- Holds the seven tines of one jaw in a sack gripper; the jaw swings, so mass counts.
- Datum: the middle of the bar's top face; x along it.
- Tines: round, 14 across, upright, at 80 pitch from x −240 to 240. Each has an M6 thread across its shank at z −15. They must all point the same way, and be changed singly.
- Two swing arms stand on top at x ±200, each with two M6 threads, 8 either side of the bar's centre line.
- A sheet cover lies on the outer side: 5.5 mm holes at x ±120 and ±260, z −15.
- Load: half a sack, 250 N, and 250 N from a plate that presses on it, up to 200 inward of the tines' shanks, so 100 N m of twist.
- Dusty food hall. 300 a year.

Seven holes must line up, or the tines foul the conveyor's rollers. A solid square bar, 30 × 30 × 540 in 6061-T6, is sawn and then drilled, with the tines' holes reamed to 14.03. That leaves 8 of metal on each side of a tine.

A round tine could turn in its hole. From the inner side, a 6.6 mm cross hole lets an M6 screw into each shank, which fixes both height and direction. One screw out, and a bent tine drops free.

The arms' screws come up through the bar at x ±200, midway between tines. Each arm takes 50 N m, about 3.1 kN in a screw at 16 spacing. Bending between the arms is small: under 10 MPa at the middle tine's hole. The cover's M5 threads are 12 deep in the outer side, clear of the tines.

CAD program (CadQuery, mm):

```python
"""Tine bar."""

import cadquery as cq

PITCH = {5: 0.8, 6: 1, 8: 1.25, 10: 1.5, 12: 1.75, 16: 2}  # ISO 261, coarse
CLEAR = {5: 5.5, 6: 6.6, 8: 9, 10: 11, 12: 13.5, 16: 17.5}  # ISO 273, medium
PIN_SLIP = 0.03
SWING_X = 200
TINE_BAR, TINE_BAR_L, TINE_BAR_SCREWS = 30, 540, 16
TINE_D = 14
TINE_PITCH = 80
TINES = 7
BAFFLE_SCREWS = (-260, -120, 120, 260)


def tapped(screw, depth):
    """A blind tapped hole that goes down -Y from the origin, with its core drill and drill point."""
    core = round(screw - PITCH[screw] + 0.01, 1)
    deep = depth + 3 * PITCH[screw]
    return (
        cq.Workplane("XY")
        .polyline([
            (0, 0),
            (screw / 2, 0),
            (screw / 2, -depth),
            (core / 2, -depth),
            (core / 2, -deep),
            (0, -deep - 0.3 * core),
        ])
        .close()
        .revolve(360, (0, 0, 0), (0, 1, 0))
    )


TINE_X = [(k - (TINES - 1) / 2) * TINE_PITCH for k in range(TINES)]

bar = (
    cq.Workplane("XY")
    .box(TINE_BAR_L, TINE_BAR, TINE_BAR)
    .translate((0, 0, -TINE_BAR / 2))
)

# tine bores and swing arm screws, from the top
top = cq.Workplane("XY")
bar = bar.copyWorkplane(top).pushPoints([(x, 0) for x in TINE_X]).hole(TINE_D + PIN_SLIP)
bar = bar.copyWorkplane(top).rarray(2 * SWING_X, TINE_BAR_SCREWS, 2, 2).hole(CLEAR[6])

# tine clamping screws, from the front into the tine bores
front = cq.Workplane("XZ", origin=(0, -TINE_BAR / 2, -TINE_BAR / 2))
bar = (
    bar.copyWorkplane(front)
    .pushPoints([(x, 0) for x in TINE_X])
    .hole(CLEAR[6], (TINE_BAR - TINE_D) / 2 + 2)
)

# baffle screws, from the back
baffle_hole = tapped(5, 12)
for x in BAFFLE_SCREWS:
    bar = bar.cut(baffle_hole.translate((x, TINE_BAR / 2, -TINE_BAR / 2)))

result = bar
```
